The bracket that carries a rover's front camera has an opening in its front face, inside which the pan motor's lead leaves the motor and turns to the rear. Stones met head-on could tear the lead, so the opening needs a guard. Heights are from the bracket's lower edge.

- Front face: flat, 30 mm wide, 63 mm high.
- Opening: full width, from 9 to 30 mm.
- Two M3 threads on the centre line, at 5 and 50 mm.
- Lamp panels stand on both sides, 32 mm apart.
- Keep out stones larger than 10 mm. Water and mud may drain.
- It must come off with a hex key for access to the lead.
- One a year.

A flat strip across the opening is enough, held above and below it by the two threads. It is laser-cut from 2 mm 5052-H32 and tumbled, which takes off the burr and the sharp edges; no fold is needed.

The strip is 18 mm wide, on the centre line. It leaves 6 mm of the opening free on each side. That stops a 10 mm stone but lets mud and water out, and keeps the strip 7 mm clear of the lamp panels.

It is 62 mm long, from 2 mm below the bracket's edge to 3 mm below its top. The lower screw sits 7 mm from its end, the upper one 10 mm. Both holes are 3.4 mm for M3, and the corners have a 2 mm radius.

The model, in FreeCAD:

```python
"""Nose plate, drawn flat: y is the height above the ground, and the bracket's lower edge lies at y = 54."""

import FreeCAD as App
import Part
from FreeCAD import Vector

CLEAR = {2: 2.2, 2.5: 2.9, 3: 3.4, 4: 4.5, 5: 5.5, 6: 6.6, 8: 9}
SHEET_T = 2
NOSE_W, NOSE_Z, NOSE_SCREW_Z = 18, (52, 114), (59, 104)

thickness = SHEET_T

plate = Part.makeBox(NOSE_W, NOSE_Z[1] - NOSE_Z[0], thickness, Vector(-NOSE_W / 2, NOSE_Z[0], 0))
corners = [e for e in plate.Edges if e.BoundBox.ZLength > thickness / 2]
plate = plate.makeFillet(2, corners)

for z in NOSE_SCREW_Z:
    plate = plate.cut(Part.makeCylinder(CLEAR[3] / 2, thickness + 2, Vector(0, z, -1)))

result = plate
Part.show(result)
```
